A robot joint's motor drives its gear through this part, at 3,030 rpm, with the arm's wires running down its middle in a sleeve 19 mm across that turns only slowly. From the gear end, the neighbours sit as follows: a 30 mm bearing at 0 to 7 mm; the gear's wave generator, 33 mm bore, at 8.5 to 17.5; a second 30 mm bearing at 26.5 to 33.5; a rubber seal on 30 mm at 34 to 38; the bonded rotor, 29 mm bore, at 42.5 to 67.5. A 25 mm brake stack starts at 78 and is held by a circlip at 84. An encoder ring caps the end at 89.5 mm. Brake washers and encoder must not turn on it. The brake slips at up to 1.8 N m. Yearly need: 18,000.

Torque hardly matters here: 1.8 N m gives about 2 MPa where the brake's flats thin the wall. The sleeve and the seats set the sizes. A 21 mm bore leaves 1 mm round the sleeve, and the bearings' 30 mm fixes the outside.

I turn it from 42CrMo4 tube. A collar 36 mm across stops the wave generator, and from there the diameters only step down toward both ends, so every neighbour slides on from its own side. The bearing seats are ground to 30.012 mm for a light press, while the rotor's is 28.96 mm to leave room for adhesive.

Under the seal's lip the surface runs at π × 0.030 × 50.5 = 4.8 m/s, so that track is induction hardened and ground; the rest stays tough. Two milled flats 23.4 mm apart drive the brake washers and take the encoder's set screw. They leave the thinnest wall, 1.2 mm, at the end that carries only the brake's torque.

CAD program (CadQuery, mm):

```python
"""Large motor shaft. Its gear end lies at z = -70 and z rises toward the encoder: add 70 to get the brief's places."""

import cadquery as cq

LEAD = 0.4  # lead-in chamfer
BOND = 0.04  # play of a bonded seat

face = -65  # housing's output end
ring_h, rim_h, plate_h = 18.5, 3, 5
gear_m = 4
cam_h = 9
journal_r, journal_fit = 15, 0.012
race_h = 7
cam_r, rotor_r, brake_r, bore_r = 16.5, 14.5, 12.5, 10.5
flat = 0.8
stack_h, coil_h = 23, 5.5
deck, deck_h = 7, 3.5
clip_h, groove_r, spring_h = 1.2, 11.95, 2.4

BOARD_POST = 15
SHIM_H, LINING_H, STAR_H = 0.5, 0.8, 1.5
PILOT_H = 3  # the output flange's pilot
DISC_LIP = 0.5
DISC_GAP = 2

flange_top = face - 1
hub_top = flange_top + PILOT_H
cam_low = hub_top + 1.5
ring_low = face + 0.5 + gear_m
rim_low = ring_low + ring_h
plate_low = rim_low + rim_h
ledge = plate_low + plate_h
race_low = ledge - 2.5 - race_h
ceiling = deck - deck_h
stack_top = ceiling - 1.5 - coil_h
stack_low = stack_top - stack_h
shim_low = deck + 1
star_low = shim_low + LINING_H
star_top = star_low + STAR_H
spring_low = star_top + LINING_H
clip_low = spring_low + spring_h + SHIM_H
board = deck + BOARD_POST
shaft_top = board - DISC_GAP - DISC_LIP
flat_r = brake_r - flat

low, journal, cam = hub_top - race_h, journal_r + journal_fit / 2, cam_r + 0.02
rotor, brake, stop = rotor_r - BOND / 2, brake_r - BOND / 2, cam_low + cam_h
journal_top = stack_low - 1

section = [
    (bore_r, low),
    (journal - LEAD, low), (journal, low + LEAD),
    (journal, hub_top),
    (cam - 0.3, hub_top), (cam, hub_top + 0.3),
    (cam, stop), (cam_r + 1.5, stop), (cam_r + 1.5, stop + 2), (cam_r, stop + 2),
    (cam_r, race_low), (journal, race_low),
    (journal, journal_top - 0.3), (journal - 0.3, journal_top),
    (rotor, journal_top),
    (rotor, shim_low - 0.2), (rotor - 0.2, shim_low),
    (brake, shim_low),
    (brake, shaft_top - LEAD), (brake - LEAD, shaft_top),
    (bore_r, shaft_top),
]
shaft = cq.Workplane("XZ").polyline(section).close().revolve(360, (0, 0, 0), (0, 1, 0))

# DIN 471
groove = (
    cq.Workplane("XY", origin=(0, 0, clip_low - 0.1))
    .circle(rotor_r)
    .circle(groove_r)
    .extrude(clip_h + 0.1)
)

# two flats drive the friction washers and the encoder ring
flats = (
    cq.Workplane("XY", origin=(0, 0, shim_low))
    .pushPoints([(flat_r + 1, 0), (-flat_r - 1, 0)])
    .rect(2, 2 * brake_r)
    .extrude(shaft_top)
)

result = shaft.cut(groove).cut(flats)
```
